The body is the shell of a 3 inch three-way backflush valve, 5,000 a year: grooved couplings to AWWA C606 hold its two opposite side ports, at most 320 mm face to face, and the filter port opens below and round an upper seat, the drain port above that seat. On the vertical axis, measured from the port line, an actuator screws in from above at +56 mm (M88 x 2, 22 mm long, 89 mm O-ring bore), the seat from below at -54 mm (M88 x 2, 18 mm long, 89 mm O-ring bore), and an inlet adapter's 158.8 mm rim enters from -89.5 mm, held by a ring with a 174 x 4 trapezoidal thread that pulls with 19.9 kN. It holds raw water at 10 bar and 65 °C, is tested at 15 bar, must stay light, and needs blind G1/4 gauge points at both ports.

Two waterways have to cross in one shell, so an inner tube hangs from the neck, carries the seat and opens into the drain port; the room round it leads to the filter port. Glass-filled nylon, PA6-GF30, resists raw water and is light, and 5,000 a year pay for a mould with two halves and four cores.

The barrel's wall is 4.8 mm: 1 MPa × 78.2 / 4.8 gives 16 MPa at 10 bar. Eight arched vanes tie barrel and tube together in place of a thicker wall, and water passes under their arches. The shoulder slopes down towards the drain, so the bottom core draws without an undercut. Over the drain port the neck is cored from above.

The ring's thread is moulded, with three turns. Its 19.9 kN shear them at about 5 MPa (π × 170 × 2.5 × 3 mm²). Inside threads and O-ring bores are turned.

The part in build123d (millimetres):

```python
"""Body."""

from functools import cache
from math import radians, tan
from build123d import *

RING_Z = 85.5
PORT_Z = 189
NECK_Z = 245
JOINT_Z = 99.5
UPPER_SEAT_Z = 135
SHELL, NECK_WALL, THREAD_WALL = 4.8, 4.5, 5.5  # the pressure walls of barrel and neck, and a wall before its thread is cut
DRAFT, PLAY, STOCK = 0.6, 0.1, 0.25  # degrees; clearance and turning stock a side
LEAD_IN, LEAD_IN_L = 0.9, 2.5  # 20 degrees, wider than the O-ring that enters: ISO 3601-2
LEAN = tan(radians(DRAFT))
PIPE_R, GROOVE_R, LAND, GROOVE_W = 88.9 / 2, 84.9 / 2, 15.9, 7.9
COLLAR_W, FLANK = 4, 0.4
BORE_R = 39.1
RING_THREAD = 174
RING_PITCH = 4
THREAD_TURNS = 3
RING_FLANK = 15
CREST_PLAY = 0.25
RING_CORE_R = (RING_THREAD - RING_PITCH) / 2
NECK_THREAD, NECK_PITCH = 88, 2
SEAT_THREAD, SEAT_PITCH = 88, 2
CONTROL_THREAD = 13.16
CONTROL_CORE = 11.8
CONTROL_L = 12
BODY_TOP, BODY_BOTTOM, TUBE_FOOT = NECK_Z - PORT_Z, JOINT_Z - PORT_Z, UPPER_SEAT_Z - PORT_Z
HALF_LENGTH, BARREL_R, NECK_R = 143.5, 83, 57.5
SHOULDER_HIGH, SHOULDER_LOW, SHOULDER_KNEE, SHOULDER_EDGE = 46, 5, -50, 10
OUTER_COLLAR, INNER_COLLAR = (39.5, 43.9), (46.5, 43.7)  # distance from the port's face, and radius
LUGS, LUG_H = [(44, 141), (-42, 188)], 17  # level, and span across the body
BAND_TOP, BAND_FOOT = [(-68, 36), (0, 11.5), (64, -1)], [(-36, -61.5), (-48.5, -61.5)]
BAND_LEFT, BAND_RIGHT = [(-68, 23), (-46, 13.5), (-23, 6)], [(64, -12.5), (27, -7.5), (-11.5, 3)]
BOSS_X, LABEL_X, LABEL_Y, BADGE_D, BADGE_Z, BAND_H = 89.5, 107, 44, 22, -20, 1.2
BOSS_D, BLEND_R = 21.5, 2.5  # bosses and blends are kept lean, so that the wall behind them doesn't sink
BOSS_Y, BOSS_DEPTH, LUG_T = 56, CONTROL_L + 2.5, 2.5
TUBE_R, TROUGH_R, MOUTH_R, MOUTH_DEPTH, RING_THREAD_L = 47.4, 40.9, 79.5, 15.5, 17
VANES = [(53, 53, 3.8), (83, 83, 3.4), (115, 111, 2.9), (147, 134, 2.7)]
VANE_END, VANE_BELLY, VANE_ARCH = 1, 0.7, 13  # thickness at the walls, the share of the span where it is thickest, and the arch's radius
WELL_X, WELL_Z, WELL_WALL, WELL_WEBS, LINTEL_R, LINTEL_Z = 17, 7, 2.5, 10, 48, 25
RING_MOUTH_R = 90.2
RING_H = 41.5
DUST_R, DUST_Z = RING_MOUTH_R - 0.8, RING_Z + RING_H - 2.7 - PORT_Z
SPIGOT_R = 44.5
SPIGOT_L = 22
SPIGOT_LAND = 8.5
SEAT_L = 18
SEAT_LAND = 8.5
SOCKET_R = 44.5
SOCKET_LEAD_IN = 1.2
NECK_SOCKET = (SPIGOT_R, SPIGOT_LAND + NECK_PITCH, NECK_THREAD, NECK_PITCH, SPIGOT_L + 1, LEAD_IN)
SEAT_SOCKET = (SOCKET_R, SEAT_LAND + 0.5, SEAT_THREAD, SEAT_PITCH, SEAT_L + 1.5, SOCKET_LEAD_IN)
MOUTH_BORE = [(MOUTH_R + 1.5 * LEAD_IN, 0), (MOUTH_R, -1.5 * LEAD_IN_L), (MOUTH_R, -MOUTH_DEPTH), (MOUTH_R - 2.5, -MOUTH_DEPTH - 6)]
STANDING = (Align.CENTER, Align.CENTER, Align.MIN)
HANGING = (Align.CENTER, Align.CENTER, Align.MAX)


def at(z, flip=False, turn=0):
    return Location((0, 0, z), (180 * flip, 0, turn))


def outline(*corners):
    """A face through corners (u, v); a third number rounds that corner."""
    with BuildSketch() as face:
        with BuildLine():
            Polyline([c[:2] for c in corners], close=True)
        make_face()
        for u, v, radius in (c for c in corners if len(c) == 3):
            fillet(face.vertices().sort_by_distance((u, v))[0], radius)
    return face.sketch


def revolved(*corners):
    """The solid about Z with corners (radius, z)."""
    with BuildPart() as solid:
        with BuildSketch(Plane.XZ):
            add(outline(*corners))
        revolve()
    return solid.part


def webs(count, inner, outer, width, tip, root):
    """Radial webs, half a pitch off +x, that thicken from the height of their tip to that of their root."""
    with BuildPart() as star:
        with BuildSketch(Plane.XY.offset(tip)):
            with PolarLocations((inner + outer) / 2, count, 180 / count):
                Rectangle(outer - inner, width)
        extrude(amount=root - tip, taper=-DRAFT)
    return star.part


def collar(start, radius=PIPE_R):
    return [(GROOVE_R, start - FLANK), (radius, start), (radius, start + COLLAR_W), (GROOVE_R, start + COLLAR_W + FLANK)]


def grooved_end():
    """Corners from a port's face inward: gasket land, coupling groove and the collar behind it."""
    return [(PIPE_R - 1, 0), (PIPE_R, 1), (PIPE_R, LAND - FLANK / 2), (GROOVE_R, LAND), *collar(LAND + GROOVE_W + FLANK)]


def core_r(thread, pitch):
    """The minor radius of an inside thread."""
    return round(thread / 2 - 0.54 * pitch, 1)


def socket_bore(seal_r, seal_l, thread, pitch, depth, lead_in):
    """Corners of a lead-in, an O-ring bore and a thread's core, from z = 0 down."""
    core, end = core_r(thread, pitch), -depth - pitch
    return [(seal_r + lead_in, 0), (seal_r, -LEAD_IN_L), (seal_r, -seal_l), (core, core - seal_r - seal_l), (core, end), (core - 1, end - 1)]


def socket(seal_r, seal_l, thread, pitch, depth, lead_in):
    bore = socket_bore(seal_r, seal_l, thread, pitch, depth, lead_in)
    with BuildPart() as hole:
        add(revolved((0, 0), *bore, (0, bore[-1][1])))
        Cylinder(thread / 2, depth, align=HANGING)
    return hole.part


def gauge_hole(tapped=True):
    """The blind G1/4 hole in a port's boss, with a centre for the drill that opens it."""
    core = CONTROL_CORE / 2
    with BuildPart() as hole:
        add(revolved((0, 0), (core, 0), (core - LEAN * BOSS_DEPTH, -BOSS_DEPTH), (2.5, -BOSS_DEPTH), (0, -BOSS_DEPTH - 1)))
        if tapped:
            Cylinder(CONTROL_THREAD / 2, CONTROL_L, align=HANGING)
    return hole.part


def thread_width(radius):
    """The width of the body's ring thread at that radius."""
    return RING_PITCH / 2 + 2 * (RING_CORE_R + RING_PITCH / 4 - radius) * tan(radians(RING_FLANK))


def ring_thread(crest, turns, backlash=0):
    """The turns of the trapezoidal ridge, from one pitch over the body's bottom face. Its upper flank bears the load"""
    radii, path = (RING_CORE_R - 1, crest), Wire([Edge.make_helix(RING_PITCH, RING_PITCH, crest)])
    with BuildPart() as ridge:
        with BuildSketch(Plane.XZ):
            add(outline(*[(r, -thread_width(r) / 2 - backlash) for r in radii], *[(r, thread_width(r) / 2) for r in reversed(radii)]))
        sweep(path=path, is_frenet=True)
    return [at((k + 1) * RING_PITCH) * ridge.part for k in range(turns)]


def barrel(inset, edge):
    """The body's barrel under its sloping, slightly crowned shoulder; with an inset, the room inside."""
    high, low, reach, radius = SHOULDER_HIGH - inset, SHOULDER_LOW - inset, 90, BARREL_R - inset
    crown, height = Axis((0, 0, -2500), (1, 0, 0)), BODY_TOP - BODY_BOTTOM
    with BuildSketch(Plane.XZ) as side:
        with BuildLine():
            Polyline((SHOULDER_KNEE, high), (-reach, high), (-reach, -reach), (reach, -reach), (reach, low))
            RadiusArc((reach, low), (SHOULDER_KNEE, high), 900)
        make_face()
        fillet(side.vertices().sort_by_distance((SHOULDER_KNEE, high))[0], 50)
    with BuildPart() as hull:
        revolve(side.sketch.rotate(crown, -3), crown, 6)
        with Locations(at(BODY_BOTTOM)):
            Cone(radius, radius - LEAN * height, height, align=STANDING, mode=Mode.INTERSECT)
        wall = hull.faces().sort_by(SortBy.AREA)[-1]
        fillet(wall.edges().filter_by(lambda e: e.bounding_box().min.Z > BODY_BOTTOM / 2), edge)
    return hull.part


def body_front():
    """What stands on each side of the body: forked band, badge, bosses and the pads for the port numbers."""
    with BuildPart() as front:
        with BuildSketch(Plane.XZ) as band:
            with BuildLine():
                top, left, right = [ThreePointArc(edge) for edge in (BAND_TOP, BAND_LEFT, BAND_RIGHT)]
                Polyline(right @ 1, *BAND_FOOT, left @ 1)
                Line(top @ 0, left @ 0)
                Line(top @ 1, right @ 0)
            make_face()
            fillet([band.vertices().sort_by_distance(fork)[0] for fork in (left @ 1, right @ 1)], 9)
            with Locations((0, BADGE_Z)):
                Circle(BADGE_D / 2)
        extrude(amount=2 * BARREL_R)
        with Locations((0, -2 * BAND_H, BODY_BOTTOM)):  # the band stands highest in the middle and fades toward its ends
            Cone(BARREL_R - BAND_H, BARREL_R - BAND_H - 150 * LEAN, 150, align=STANDING, mode=Mode.INTERSECT)
        chamfer(front.faces().filter_by(GeomType.CONE).edges(), 1)
        with BuildSketch(Plane.XZ.offset(BOSS_Y)):
            with Locations((-BOSS_X, 0), (BOSS_X, 0)):
                Circle(BOSS_D / 2)
        extrude(amount=BORE_R - BOSS_Y, taper=-DRAFT)
        with BuildSketch(Plane.XZ.offset(LABEL_Y)):
            with Locations((-LABEL_X, 0), (LABEL_X, 0)):
                Rectangle(16, 10.5)
        extrude(amount=-3, taper=-15)
        with BuildSketch(Plane.XZ.offset(LABEL_Y)):
            with Locations((-LABEL_X - 2, 0), (LABEL_X + 2, 0)):
                Rectangle(7.5, 8.5)
        extrude(amount=-0.7, taper=40, mode=Mode.SUBTRACT)
    return front.part


def port(side):
    """The face of a side port, looking inward."""
    return Plane((side * HALF_LENGTH, 0, 0), x_dir=(0, 0, -1), z_dir=(-side, 0, 0))


@cache
def body_outside():
    hull, pipe_start = barrel(0, SHOULDER_EDGE), INNER_COLLAR[0] + COLLAR_W / 2
    neck = revolved((0, 0), (NECK_R, 0), (NECK_R, BODY_TOP, 2.5), (0, BODY_TOP))
    pipe = Solid.make_cylinder(GROOVE_R, 2 * (HALF_LENGTH - pipe_start), port(-1).offset(pipe_start))
    root, swell = RING_CORE_R - CREST_PLAY, (GROOVE_R + 0.9, OUTER_COLLAR[0] - FLANK)
    with BuildPart() as body:
        add([hull, neck, pipe])
        fillet(new_edges(hull, neck, pipe, combined=body.part), BLEND_R)
        with Locations(port(-1), port(1)):
            add(revolved((0, 0), *grooved_end(), swell, *collar(*OUTER_COLLAR)[1:], *collar(*INNER_COLLAR)[:3], (0, pipe_start + 20)))
        with BuildSketch(Plane.XZ):  # lugs above and below the side ports
            for level, span in LUGS:
                with Locations((0, level)):
                    RectangleRounded(span, LUG_H, 3.5)
        extrude(amount=LUG_T / 2, both=True, taper=2)
        front = body_front()
        add([front, front.mirror(Plane.XZ)])
        with Locations(*body_bosses()):
            add(gauge_hole(tapped=False), mode=Mode.SUBTRACT)
        with Locations(at(DUST_Z)):  # a collar keeps dirt out of the ring's mouth, and has a pad for the sprue
            add(revolved((BARREL_R - 1, -0.5), (DUST_R, 0), (DUST_R, 2), (BARREL_R - 1, 2.5)))
            add(Solid.make_cone(2.2, 2.4, DUST_R - BARREL_R + 1, Plane.XZ.offset(-DUST_R)))
        with Locations(at(BODY_BOTTOM)):  # the moulded thread inside the ring, which starts and ends bluntly on the mould's split
            add(revolved((0, 0), (root, 0), (root, RING_THREAD_L), (BARREL_R - 1, RING_THREAD_L + 6), (0, RING_THREAD_L + 6)))
            add(ring_thread(RING_THREAD / 2, THREAD_TURNS))
    return body.part


def body_bosses():
    return [Plane((x, y, 0), z_dir=(0, y, 0)) for x in (-BOSS_X, BOSS_X) for y in (-BOSS_Y, BOSS_Y)]


def well(wall=0):
    """Over the drain port the neck can only be cored from above; with a wall, what stands round that pocket."""
    floor, lean = WELL_Z - wall, LEAN * (BODY_TOP - WELL_Z + wall)
    inner, outer = TUBE_R - wall, NECK_R - WELL_WALL + wall
    with BuildPart() as pocket:
        add(revolved((inner + lean, floor), (outer - lean, floor), (outer, BODY_TOP), (inner, BODY_TOP)))
        split(bisect_by=Plane((WELL_X - wall, 0, BODY_TOP), z_dir=(1, 0, LEAN)))
    return pocket.part


def neck_pockets():
    """Webs part the well into pockets, which end on the drain port's wall"""
    with BuildPart() as pockets:
        add(well())
        add(webs(WELL_WEBS, TUBE_R - 1, NECK_R, 2, BODY_TOP + 1, 0), mode=Mode.SUBTRACT)
        with Locations(port(1)):
            Cylinder(GROOVE_R, HALF_LENGTH, align=STANDING, mode=Mode.SUBTRACT)
    return pockets.part


def vane(barrel_angle, tube_angle, thickness):
    """An arched vane that ties the barrel to the inner tube and carries the shoulder, in place of thick walls"""
    inner, outer, foot = TUBE_R - 1, BARREL_R - SHELL, TUBE_FOOT - 4
    start = Vector(inner, 0, foot).rotate(Axis.Z, tube_angle)
    span = Vector(outer, 0, foot).rotate(Axis.Z, barrel_angle) - start
    belly, end = VANE_BELLY * span.length, span.length + 0.5
    with BuildPart() as web:
        with BuildSketch(Plane(start, x_dir=span, z_dir=(0, 0, 1))):
            add(outline((0, 0), (0, VANE_END / 2), (belly, thickness / 2), (end, VANE_END / 2), (end, 0)))
            mirror(about=Plane.XZ)
        extrude(amount=BODY_TOP - foot, taper=-DRAFT)
        add(revolved((0, foot), (outer, foot), ((inner + outer) / 2, -3, VANE_ARCH), (inner, -32), (0, -32)), mode=Mode.SUBTRACT)
    return web.part


@cache
def outer_chamber():
    """The room round the inner tube, which leads from between the seats to the filter port, and rises into the neck"""
    height, slot, mouth = BODY_TOP - TUBE_FOOT, NECK_R - NECK_WALL, MOUTH_R - STOCK
    with BuildPart() as chamber:
        add(barrel(SHELL, SHOULDER_EDGE - SHELL))
        add(revolved((0, 0), (slot + 0.4, 0), (slot - 0.1, BODY_TOP - NECK_WALL, 1.5), (0, BODY_TOP - NECK_WALL)))
        fillet(chamber.edges(Select.NEW), SHELL + BLEND_R)
        add(at(BODY_BOTTOM) * revolved((0, 0), (mouth, 0), *[(r - 2 * STOCK, -z) for r, z in MOUTH_BORE[2:]], (0, -MOUTH_BORE[-1][1])))
        with Locations(at(TUBE_FOOT)):
            Cone(TUBE_R, TUBE_R + LEAN * height, height, align=STANDING, mode=Mode.SUBTRACT)
        with BuildSketch(Plane.YZ):  # the drain port crosses the chamber in a trough that hangs from the shoulder
            add(outline((-TROUGH_R, -TROUGH_R - 1, 40), (TROUGH_R, -TROUGH_R - 1, 40), (TROUGH_R + 1, BODY_TOP), (-TROUGH_R - 1, BODY_TOP)))
        extrude(amount=BARREL_R, mode=Mode.SUBTRACT)
        add(well(WELL_WALL), mode=Mode.SUBTRACT)
        add([vane(side * outer, side * inner, thickness) for outer, inner, thickness in VANES for side in (1, -1)], mode=Mode.SUBTRACT)
    return chamber.part


def inner_tube():
    """The bore from the upper seat to the neck, which opens into the drain port"""
    seal, core, land = SPIGOT_R - STOCK, core_r(NECK_THREAD, NECK_PITCH) - PLAY, BODY_TOP - SPIGOT_LAND
    return revolved((0, TUBE_FOOT), (TUBE_R - THREAD_WALL, TUBE_FOOT), (core, land - 2), (seal - 0.1, land), (seal, BODY_TOP), (0, BODY_TOP))


def port_bore(side):
    """The filter port's bore ends in the outer chamber, the drain port's in the inner tube, under a lintel that keeps the neck's thread whole"""
    reach = HALF_LENGTH if side > 0 else HALF_LENGTH - (TUBE_R + MOUTH_R) / 2
    with BuildPart() as bore:
        with Locations(port(side)):
            Cone(BORE_R, BORE_R - LEAN * reach, reach, align=STANDING)
        add(revolved((0, LINTEL_Z - 1), (LINTEL_R, LINTEL_Z), (LINTEL_R, BODY_TOP), (0, BODY_TOP)), mode=Mode.SUBTRACT)
    return bore.part


with BuildPart() as body:
    add(body_outside())
    for room in (outer_chamber(), inner_tube(), neck_pockets(), port_bore(-1), port_bore(1)):
        add(room, mode=Mode.SUBTRACT)
    add([at(BODY_TOP) * socket(*NECK_SOCKET), at(TUBE_FOOT, flip=True) * socket(*SEAT_SOCKET),
         at(BODY_BOTTOM, flip=True) * revolved((0, 0), *MOUTH_BORE, (0, MOUTH_BORE[-1][1]))], mode=Mode.SUBTRACT)
    with Locations(*body_bosses()):
        add(gauge_hole(), mode=Mode.SUBTRACT)

result = body.part
```
